On a shaker, this bracket holds a carrier with roller guides upright and is adjusted at assembly. Datum: the carrier's contact face, the top of the base plate, and mid-width.

The carrier is 208 mm wide. It has M12 threads at ±90 mm across, at heights of 80, 122 and 164 mm. Your face also closes its open grease grooves. The base plate has M12 threads 65 and 145 mm out from the contact face, at 0 and ±75 mm across, and two upright 10 mm dowels 105 mm out at ±75 mm.

The bracket must shift 4.5 mm every way before it is screwed down; resin is then poured round the dowels. Screw heads on the base plate start 180 mm out, and 109 mm either side. The table comes down to 189 mm above the base.

Tilting moment: 0.9 kN m steady, 3.9 kN m briefly at resonance. 96 a year.

An upright and a foot in one piece need no weld that could warp them, so the part is sawn from rolled S235 angle. The legs are cut down, and back and underside are milled square; the flat back, bedded on the carrier in anaerobic compound, also seals the grease grooves.

The upright is 25 mm thick and 182 mm high, which leaves 7 mm under the table. Through its lowest pair of screw holes 0.9 kN m gives 48 MPa. The brief 3.9 kN m gives 207 MPa, close to the yield of S235, without counting the carrier screwed behind it.

The foot is 31 mm thick and 171 mm long. With the 208 mm width it clears the screw heads even when shifted. Its six screw holes are 21 mm for M12, which gives the 4.5 mm, and wide washers cover them. The dowel holes are 22 mm, so at least 1.5 mm remains for resin.

CAD program (FreeCAD, mm):

```python
"""Guide plate. Upright and foot are one length of rolled angle.

x counts from the machine's middle, so the carrier's contact face lies at x = 335. The top of the base plate is z = 0, and mid-width is y = 0."""

import FreeCAD as App
import Part
from FreeCAD import Vector

DOWN = (0, 0, -1)
WEST = (-1, 0, 0)
T19 = 19.05
T51 = 50.8
CLEARANCE = {5: 5.5, 6: 6.6, 8: 9, 10: 11, 12: 13.5, 16: 18, 20: 22, 24: 25}


class Holes:
    """A pattern of like holes: their mouths, the way in, the drill and its depth."""
    def __init__(self, at, way, d, depth):
        self.at = at
        self.way = way
        self.d = d
        self.depth = depth


def clear(at, way, screw, depth):
    return Holes(at, way, CLEARANCE[screw], depth)


def grid(xs, ys, zs):
    return [(x, y, z) for x in xs for y in ys for z in zs]


def both(size, middle=0):
    return (middle - size, middle + size)


STACK_Z = 82
STACK_THICK, STACK_THIN = 101.6, 76.2
STACK_TOP = STACK_Z + 2 * STACK_THICK + STACK_THIN
SLAB_T = 152.4
DECK = STACK_TOP + T51 + SLAB_T
LOWER_COLUMN, UPPER_COLUMN = 311, 542
COLUMN_JOINT = DECK + LOWER_COLUMN
COLUMN_TOP = COLUMN_JOINT + UPPER_COLUMN
FRAME_Z = COLUMN_TOP + T19
TUBE = 76.2
FRAME_TOP = FRAME_Z + TUBE
GUIDE_W = 208
GUIDE_R = 360
GUIDE_TOP = 1738
GUIDE_PLATE_T, GUIDE_FOOT_T, GUIDE_FOOT_L = 25, 31, 171
GUIDE_SCREW_U, GUIDE_SCREW_Z = 90, (1636, 1678, 1720)
FRAME_PAD_T = 23.4
SHIM_T = 0.91
GUIDE_Z = FRAME_TOP + FRAME_PAD_T + SHIM_T + T19
GUIDE_FOOT_HOLE = 21
GROUT_D = 22


def guide_foot_spots(z):
    return grid((400, 480), (-75, 0, 75), [z])


def guide_dowel_spots(z):
    return grid([440], both(75), [z])


GROUT_HOLES = Holes(guide_dowel_spots(GUIDE_FOOT_T), DOWN, GROUT_D, GUIDE_FOOT_T)
GUIDE_FOOT_SCREWS = Holes(guide_foot_spots(GUIDE_FOOT_T), DOWN, GUIDE_FOOT_HOLE, GUIDE_FOOT_T)
GUIDE_PLATE_SCREWS = clear(grid([GUIDE_R], both(GUIDE_SCREW_U), [z - GUIDE_Z for z in GUIDE_SCREW_Z]), WEST, 12, GUIDE_PLATE_T)


def drill(part, *patterns):
    """Cuts hole patterns into the part."""
    return part.cut([
        Part.makeCylinder(holes.d / 2, holes.depth, Vector(*mouth), Vector(*holes.way))
        for holes in patterns
        for mouth in holes.at
    ])


corner = Vector(GUIDE_R - GUIDE_PLATE_T, -GUIDE_W / 2, 0)
upright = Part.makeBox(GUIDE_PLATE_T, GUIDE_W, GUIDE_TOP - GUIDE_Z, corner)
foot = Part.makeBox(GUIDE_FOOT_L, GUIDE_W, GUIDE_FOOT_T, corner)
guide = upright.fuse(foot).removeSplitter()
guide = drill(guide, GUIDE_FOOT_SCREWS, GUIDE_PLATE_SCREWS, GROUT_HOLES)

result = guide
Part.show(result)
```
